This shell closes the after end of a small underwater vehicle's dry hull and carries its flooded tail. Measured aft from its front edge, it takes a joint ring of 101.8 mm diameter over the first 20 mm, a sealing sleeve of 91 mm diameter from 114 to 138 mm, and a bulkhead whose wet face lies at 138 mm. Three M4 screws enter that face from behind, at 33 mm radius and 120° apart, the first 75° from the top toward port. The tail cone starts at 202 mm, 94 mm across, with a spigot 86.6 mm in diameter and 16 mm long; its four M3 inserts lie at 193 mm, 90° apart, the first at the top. The front must match a 110 mm hull. Ahead of the bulkhead the shell sees 0.75 bar from outside, and the bulkhead is pushed forward with 406 N. Behind it the space floods and must drain, in fresh or salt water. Five are needed a year.

The inside steps in and out between front and back, so a mould would need loose cores for five shells a year. I sinter it in PA12, then seal the pores inside and out, and paint it.

The dry wall is about 3.9 mm. As an endless tube with E at 1.7 GPa it would buckle near 1.8 bar, against 0.75. The ring, sleeve and spigot each get 0.2 mm of radial play.

A 5 mm shoulder at 138 mm stops the sleeve and seats the bulkhead. Three lugs reach inward from it to the screws, with 4.5 mm holes; each takes 406 ÷ 3 = 135 N. Behind the shoulder the wall opens out again, then closes to the cone's socket. Four 3.5 mm holes let headless screws stand flush in the skin. A 6 mm drain underneath and a 3 mm vent at the top, both 10 mm behind the bulkhead's face, let water and air through. A vent 30° from the top would keep about 5 mL of air above it.

The model, in CadQuery:

```python
"""Tail shell. z runs aft from its front edge, x is up and y is to port."""

import math
import cadquery as cq

CLEAR = {3: 3.4, 4: 4.5}
PLAY = 0.2  # between printed or bonded pieces
LEAD_IN = 0.5
HULL_R, HULL_WALL = 55, 4  # PVC pressure pipe 110 x 4
BORE_R = HULL_R - HULL_WALL
SEAM = 0.5
NOSE_L = 230
BAND_L = 4
TUBE_L = 578
TAIL_L = 202
TUBE_S = NOSE_L + BAND_L
TAIL_S = TUBE_S + TUBE_L + BAND_L
TAIL_CURVE = [(HULL_R, 64), (53, 144), (50.5, 174), (47, TAIL_L)]
BOND_R = BORE_R - 0.1
CROSS_ANGLES = (0, 90, 180, 270)
DRY_S = 934
BULKHEAD_T = 20
WET_S = DRY_S + BULKHEAD_T
SLEEVE_R = 45.5
SLEEVE_L = 24
SHOULDER_R, SHOULDER_T = 38, 5
TRIPOD_ANGLES = (75, 195, 315)
BULKHEAD_SCREW_R = 33
CONE_SPIGOT_R = 43.3
CONE_SPIGOT_L = 16
CONE_SCREW_S, CONE_SCREW_R, CONE_SCREW_HOLE = 1009, 47.6, 3.5


def polar(r, angles):
    return [(r * math.cos(math.radians(a)), r * math.sin(math.radians(a))) for a in angles]


def outward(angle, r, z):
    """On a round piece: a workplane at radius r whose z points away from the axis."""
    x, y = polar(r, [angle])[0]
    return cq.Workplane(cq.Plane(origin=(x, y, z), xDir=(0, 0, -1), normal=(x, y, 0)))


wet, inner_r, seat_r, socket_r = WET_S - TAIL_S, BOND_R + PLAY, SLEEVE_R + PLAY, CONE_SPIGOT_R + PLAY
inside = [
    (socket_r + LEAD_IN, TAIL_L), (socket_r, TAIL_L - LEAD_IN), (socket_r, TAIL_L - CONE_SPIGOT_L - 1), (47, 172), (49, wet + SHOULDER_T),
    (SHOULDER_R, wet + SHOULDER_T), (SHOULDER_R, wet), (seat_r, wet), (seat_r, wet - SLEEVE_L + 2),
    (50.5, wet - SLEEVE_L - 8), (inner_r, TAIL_CURVE[0][1]), (inner_r, LEAD_IN), (inner_r + LEAD_IN, 0),
]
widest = cq.selectors.RadiusNthSelector(-1)
shell = (
    cq.Workplane("XZ")
    .moveTo(*TAIL_CURVE[0])
    .spline(TAIL_CURVE[1:], tangents=[(0, 1), (-0.11, 1)], includeCurrent=True)
    .polyline([*inside, (HULL_R, 0)], includeCurrent=True)
    .close()
    .revolve(360, (0, 0), (0, 1))
    .faces("<Z").edges(widest).chamfer(SEAM)
    .faces(">Z").edges(widest).chamfer(SEAM)
)
lugs = (  # lugs for the bulkhead's screws
    cq.Workplane("XY", origin=(0, 0, wet))
    .polarArray(BULKHEAD_SCREW_R + 4, TRIPOD_ANGLES[0], 360, len(TRIPOD_ANGLES))
    .slot2D(8 + 11, 11)
    .pushPoints(polar(BULKHEAD_SCREW_R, TRIPOD_ANGLES))
    .circle(CLEAR[4] / 2)
    .extrude(SHOULDER_T)
)
shell = shell.union(lugs)
for a in CROSS_ANGLES:  # headless screws with painted ends stand flush in these
    shell = shell.cut(outward(a, CONE_SCREW_R + 1, CONE_SCREW_S - TAIL_S).circle(CONE_SCREW_HOLE / 2).extrude(-6))
shell = shell.cut(outward(180, HULL_R, wet + 10).circle(3).extrude(-8))  # drain
shell = shell.cut(outward(0, HULL_R, wet + 10).circle(1.5).extrude(-8))  # vent, at the top so that no air stays above it

result = shell
```
